- Sits at each end of a taped ring coil of about 165 g, between the coil and the housing's floor, and stops it from rattling or sliding along its axis.
- The gap is 1.1 mm when the housing is closed, and varies by a few tenths with the parts.
- The coil's flat end face runs from 31.6 to 40.4 mm diameter.
- A central tube rises from the floor; with its root it reaches 28.3 mm diameter.
- The side walls are 44.8 mm apart at the floor, with 1.4 mm rounds in the corners.
- It must stay in place while the housing half is turned over for closing.
- Needed: 60,000 a year, for indoor panels up to 50 °C.

A gap that varies by tenths calls for something soft, so this is foam. At 1.5 mm free thickness it is squeezed to 1.1 mm, 27%, and it still presses when the gap opens a little. A rigid spacer would either rattle or hold the shells apart.

I cut it from double-sided tape. The adhesive keeps it on the floor when the half is turned over, and then grips the coil as well.

The ring is 30 mm inside and 42 mm outside. That covers the coil's whole flat face, clears the tube by at least 0.8 mm, and ends where the corner rounds of the side walls begin. The web is 6 mm wide, which a steel-rule die cuts cleanly.

CAD program (build123d, mm):

```python
"""Coil pad."""

from build123d import *

PAD_ID, PAD_OD, PAD_T = 30, 42, 1.5  # drawn free; the coil squeezes it to 1.1
ON_FLOOR = (Align.CENTER, Align.CENTER, Align.MIN)

with BuildPart() as pad:
    Cylinder(PAD_OD / 2, PAD_T, align=ON_FLOOR)
    Hole(PAD_ID / 2)

result = pad.part
```
